This piece closes the back of an LC plug and carries a 50 N tug from a brass post into the housing. Distances are from the plug's nose, in mm.

- Housing: ends at 11.3. Socket 3.5 square, R0.9, narrowing forward 0.5° a side, open to 5.8. Side windows from 8.0 to 9.1, 1.7 high. Slits top and bottom, 1.0 wide at the rear and 0.87 at 3.9.
- Hub: 2.5 square, 3.2 over corners, rear face at 4.9; stop it after 1.2.
- Spring: 2.4 across, seated on the post's face at 11.2.
- Post: 2.4 across, with a 2.9 ring from 12.4 to 13.6.
- Collar: pocket 3.95 square from 13.6 to 18.4, narrowing 0.5° a side, top corners R0.4, bottom R1.2.
- Port: takes a plug frame 4.47 square outside, R0.4, up to 12.1.

V-0 plastic, damp rooms, 1.2 million a year. Our high-heat grade needs 1 mm walls. Keep dirt out of the lower slit.

Between a 2.4 mm spring and a 3.5 mm socket there is room for a wall of only 0.33 mm at its thinnest, which rules out the high-heat grade. I use V-0 polyamide 6, moulded over the post so that the plastic locks round its ring: 50 N on 2.1 mm² is 24 MPa.

The spigot starts at 6.1 mm, where its rim stops the hub's corners. Its 2.6 mm pocket clears the spring, and the post's face is the floor. Two barbs, ramped in front and square behind, snap into the windows; they are 1.55 mm high and stay 0.06 mm under the frame's outside. The body's face stands 0.15 mm behind the housing for overtravel.

A tongue 0.75 mm wide fills most of the lower slit. The neck is 3.8 mm square, with R1.2 lower corners to match the pocket, so the collar fits one way only. Two low lugs stand out behind 12.1 mm, and the gate can lie between them, outside the port.

The part in CadQuery (millimetres):

```python
"""Rear body."""

from math import radians, tan
import cadquery as cq

FRAME, FRAME_R, FRAME_CLEAR = 4.47, 0.4, 12.1
FLANGE_END = 4.9
STROKE = 1.2
SPRING_FITTED = 6.3
HOUSING_L = 11.3
SEAM = 0.15
WINDOW_X = 8.0
WINDOW_L = 1.1
WINDOW_H = 1.7
SLIT_X = 3.9
SOCKET = 3.5
SOCKET_R = 0.9
DRAFT, PLAY = 0.5, 0.15  # the play is that across a moulded fit
SHOULDER, LUG_OUT, LUG_H = 13.6, 0.35, 0.7
SPIGOT_X, SEAT_X = FLANGE_END + STROKE, FLANGE_END + SPRING_FITTED
POCKET_D, BARB, BARB_LAND, NECK, NECK_R, NECK_END = 2.6, 0.5, 0.6, 3.8, 1.2, 18.4
TONGUE_X, TONGUE_W, TONGUE_T = SLIT_X + 0.5, 0.75, 0.6
POST_X = SEAT_X
POST_D = 2.4
ANCHOR_X, ANCHOR_L = 12.4, 1.2
RIDGE_D = 2.9


def rounded(width, height, radius):
    """A rectangle with round corners."""
    return cq.Sketch().rect(width, height).vertices().fillet(radius)


def ring(x0, x1, d):
    """A round bar along x."""
    return cq.Workplane("YZ", origin=(x0, 0, 0)).circle(d / 2).extrude(x1 - x0)


def spring_pocket():
    """The spring's room in the rear body; its floor is the post's face"""
    floor = POCKET_D - 2 * (SEAT_X - SPIGOT_X) * tan(radians(DRAFT))
    return (
        cq.Workplane("XY")
        .polyline([(SPIGOT_X, 0), (SPIGOT_X, POCKET_D / 2), (SEAT_X, floor / 2), (SEAT_X, 0)])
        .close()
        .revolve(360, (0, 0, 0), (1, 0, 0))
    )


def neck(size):
    """The collar's seat. Its lower corners are rounder, so that the collar only fits with its trigger over the latch"""
    square = (
        cq.Sketch()
        .rect(size, size)
        .vertices(">Y")
        .fillet(FRAME_R)
        .reset()
        .vertices("<Y")
        .fillet(NECK_R)
        .reset()
    )
    return (
        cq.Workplane("YZ", origin=(SHOULDER, 0, 0))
        .placeSketch(square)
        .extrude(NECK_END - SHOULDER, taper=DRAFT)
    )


def post_outside():
    """A shank with a knurled ring that anchors it in the plastic."""
    return ring(POST_X, NECK_END, POST_D).union(ring(ANCHOR_X, ANCHOR_X + ANCHOR_L, RIDGE_D))


side, face = (SOCKET - PLAY) / 2, HOUSING_L + SEAM
body = (
    cq.Workplane("YZ", origin=(face, 0, 0))
    .placeSketch(rounded(FRAME, FRAME, FRAME_R))
    .extrude(SHOULDER - face)
)

# Lugs before the collar
lugs = (
    cq.Workplane("YZ", origin=(FRAME_CLEAR, 0, (LUG_H - FRAME) / 2))
    .placeSketch(rounded(FRAME + 2 * LUG_OUT, LUG_H, 0.15))
    .extrude(SHOULDER - FRAME_CLEAR)
)
body = body.union(lugs).union(neck(NECK))

# Spigot in the housing's socket
spigot = (
    cq.Workplane("ZY", origin=(face, 0, 0))
    .placeSketch(rounded(2 * side, 2 * side, SOCKET_R))
    .extrude(face - SPIGOT_X, taper=DRAFT)
)

# A tongue shuts the housing's lower slit against dirt
tongue = cq.Workplane("XY", origin=(TONGUE_X, 0, (PLAY - FRAME) / 2)).box(
    face - TONGUE_X, TONGUE_W, TONGUE_T, centered=(False, True, False)
)

# Barbs in the housing's windows
rear = WINDOW_X + WINDOW_L
barb = [(WINDOW_X + PLAY / 2, side - 0.05), (rear - BARB_LAND, side + BARB), (rear, side + BARB)]
barbs = (
    cq.Workplane("XY")
    .polyline(barb + [(x, -y) for x, y in barb[::-1]])
    .close()
    .extrude((WINDOW_H - PLAY) / 2, both=True)
)

body = body.union(spigot).union(tongue).union(barbs)
result = body.cut(spring_pocket()).cut(post_outside())
```
